- Purpose: draws the wrist stud of a small prosthetic hand up against the hand's frame, and lets an elastic cord through on the same axis.
- Datum: z = 0 on the axis, where the frame's 90° countersink, if extended, would be 8 mm across; z up into the hand.
- Frame: countersink from 10.2 mm across at z = 1.1 to 12.2 mm at z = 2.1. Nothing may stand above the floor at z = 2.8.
- Stud: M8 × 0.75 female thread from z = −1.4 to −6.2, then an open well 8.5 mm across.
- Cord: 4 mm slack, 3.3 mm taut. It arrives from above at 60° to the axis, slides a little at each use, and leaves straight down. A crimp 5.2 mm across pulls up against the lower end with up to 25 N.
- Only the well gives access for a tool that turns it.
- The hand tilts the joint with up to 5.6 N·m; the stud's flange bears 8.2 mm from the axis.
- Water and saliva. 300 a year.

This is a hollow countersunk screw. Stainless 303 turns well, stands the wash and gives the cord a smooth surface to slide on.

The 12 mm head is 2.8 mm thick and ends flush with the floor. Its mouth is a bell of 6 mm radius, so the cord turns through 60° without an edge. Below it a 4.1 mm bore passes the 4 mm cord but stops the 5.2 mm crimp. The shank ends at z = −6.2, level with the well, which leaves the well free for the crimp.

A tilt of 5.6 N·m over 8.2 mm needs 680 N of clamping. At a friction of 0.15, each newton of clamping takes 0.12 N·mm for the thread's pitch, 0.65 for the thread's friction and 0.15 × 5.55 / sin 45° = 1.18 for that of the head's cone. Tightened to 2.5 N·m, the thread gives about 2,500 / 1.95 = 1,280 N.

The key comes from below, so a 4 mm hexagon is broached 3.5 mm deep into the tip. The bore is a little wider than the hexagon's flats, so only the six corners bite, at roughly 210 MPa. That is the limit on the tightening torque.

CAD program (FreeCAD, mm):

```python
"""Inner fitting. The head's cone leaves the shank at z = 0."""

import math
import FreeCAD as App
import Part
from FreeCAD import Vector

EDGE = 0.3
FITTING_D = 8
FITTING_L = 6.2
HEAD_D, HEAD_T, HEAD_EDGE = 12, 2.8, 0.2  # the 90 degree head lies flush in the frame's floor
MOUTH_R, MOUTH_DEEP = 6, 5.5  # the cord runs over this smooth bell and rises clear of the floor
KEY_AF, KEY_DEEP = 4, 3.5  # socket in its tip for a 4 mm hex key, which comes through the stud
CORD_HOLE = 4.1

bore, cone = CORD_HOLE / 2, (HEAD_D - FITTING_D) / 2
mouth_z = HEAD_T - MOUTH_DEEP
sweep = math.asin(MOUTH_DEEP / MOUTH_R)  # the head's top cuts the bell off just under its crest


def bell(angle):
    """Point on the bell, at an angle up from its lower end."""
    return Vector(bore + MOUTH_R * (1 - math.cos(angle)), 0, mouth_z + MOUTH_R * math.sin(angle))


outside = Part.makePolygon([
    bell(0),
    Vector(bore, 0, -FITTING_L),
    Vector(FITTING_D / 2 - 2 * EDGE, 0, -FITTING_L),
    Vector(FITTING_D / 2, 0, -FITTING_L + 2 * EDGE),
    Vector(FITTING_D / 2, 0, 0),
    Vector(HEAD_D / 2, 0, cone),
    Vector(HEAD_D / 2, 0, HEAD_T - HEAD_EDGE),
])
inset = HEAD_EDGE * (1 - math.sqrt(0.5))
rim = Part.Arc(
    Vector(HEAD_D / 2, 0, HEAD_T - HEAD_EDGE),
    Vector(HEAD_D / 2 - inset, 0, HEAD_T - inset),
    Vector(HEAD_D / 2 - HEAD_EDGE, 0, HEAD_T),
).toShape()
top = Part.LineSegment(Vector(HEAD_D / 2 - HEAD_EDGE, 0, HEAD_T), bell(sweep)).toShape()
mouth = Part.Arc(bell(sweep), bell(sweep / 2), bell(0)).toShape()

half = Part.Face(Part.Wire(outside.Edges + [rim, top, mouth]))
fitting = half.revolve(Vector(0, 0, 0), Vector(0, 0, 1), 360)

key_r = KEY_AF / 2 / math.cos(math.radians(30))
corners = [
    Vector(key_r * math.cos(math.radians(60 * i)), key_r * math.sin(math.radians(60 * i)), -FITTING_L)
    for i in range(6)
]
key = Part.Face(Part.makePolygon(corners + corners[:1])).extrude(Vector(0, 0, KEY_DEEP))

result = fitting.cut(key)
Part.show(result)
```
